The painter sets paint flow with this knob at the back of a spray gun, and takes it off by hand to clean the needle. It limits how far the needle can draw back, from 3.5 mm down to nothing, and it backs up the needle's spring.

Datum: the rear face of the needle's sleeve, needle shut. That face is 8.4 mm across and strikes the knob at the end of each pull. The needle's 2.5 mm tail reaches 10.4 mm behind it. A fixed bush round the sleeve has an M10 × 0.75 internal thread, from 1.2 mm ahead of the datum to 8.5 mm behind. The spring is 6.2 mm across and must be 25 mm long at the full-flow setting, where it presses with 20 N, rising to 31 N. A hard squeeze of the trigger drives the sleeve against the knob with about 315 N. A moving plate passes 11.5 mm below the axis. Volume: 20,000 a year.

At full flow the knob's front face must stand 3.5 mm behind the sleeve. The spring needs 25 mm, so its pocket is 21.5 mm deep, flat-bottomed and 6.5 mm across. The needle's tail runs inside it.

The face left round the pocket is the stop. Between 6.5 and 8.4 mm it has 22 mm², so 315 N gives about 14 MPa. At that setting 5 mm of thread is engaged, and more as the knob goes in. The given pitch spreads the stroke over 4.7 turns, and the spring's load on the thread holds the setting.

The wall beside the pocket is thinnest at the thread relief, 1.2 mm, but that part lies behind the bush and carries only the spring. The head is 13 mm across and 10.5 mm long, with 24 knurl grooves and a rounded end. It clears the plate by 5 mm. I turn it from free-cutting brass and nickel plate it.

The part in OpenSCAD (millimetres):

```openscad
// Fluid knob. z runs back from its front face, which at full flow stands 3.5 mm behind the datum.

$fn = 96;
eps = 0.01;

RELIEF = 1.5;  // behind a thread
KNURL = 0.3;   // depth of a knurl
M10_FINE = [10, 0.75];

KNOB_KNURL = [13, 16, 26.5, 24];
KNOB_POCKET = [6.5, 21.5];  // the spring's pocket

thread = M10_FINE[0];
pitch = M10_FINE[1];
root = thread - 1.4 * pitch;

d = KNOB_KNURL[0];
z0 = KNOB_KNURL[1];
z1 = KNOB_KNURL[2];
teeth = KNOB_KNURL[3];

pocket_d = KNOB_POCKET[0];
depth = KNOB_POCKET[1];

// The fillet between the knurl and the sloping back face.
fillet = 1.5;
sweep = 90 - atan(0.6 / (d / 2 - 8.5 / 2));
fillet_z = z1 - 0.6 - fillet * tan(sweep / 2);
steps = 20;

module outline() {
    polygon(concat(
        [
            [0, 0],
            // A male thread with its chamfer and relief.
            [root / 2, 0],
            [thread / 2, 0.7 * pitch],
            [thread / 2, z0 - RELIEF],
            [root / 2, z0 - RELIEF],
            [root / 2, z0],
            [d / 2 - 1, z0],
            [d / 2, z0 + 1],
        ],
        [
            for (i = [0:steps])
                let (a = sweep * i / steps)
                [d / 2 - fillet + fillet * cos(a), fillet_z + fillet * sin(a)]
        ],
        [
            [8.5 / 2, z1],
            [0, z1],
        ]
    ));
}

module knob() {
    rotate_extrude() outline();
}

// The grooves of a straight knurl.
module groove() {
    translate([0, 0, z0])
        linear_extrude(z1 - z0)
            polygon([[-KNURL, 0], [0.1, -0.5], [0.1, 0.5]]);
}

module grooves() {
    for (i = [0:teeth - 1])
        rotate(i * 360 / teeth)
            translate([d / 2, 0, 0])
                groove();
}

module pocket() {
    translate([0, 0, -eps])
        cylinder(d = pocket_d, h = depth + eps);
}

difference() {
    knob();
    grooves();
    pocket();
}
```
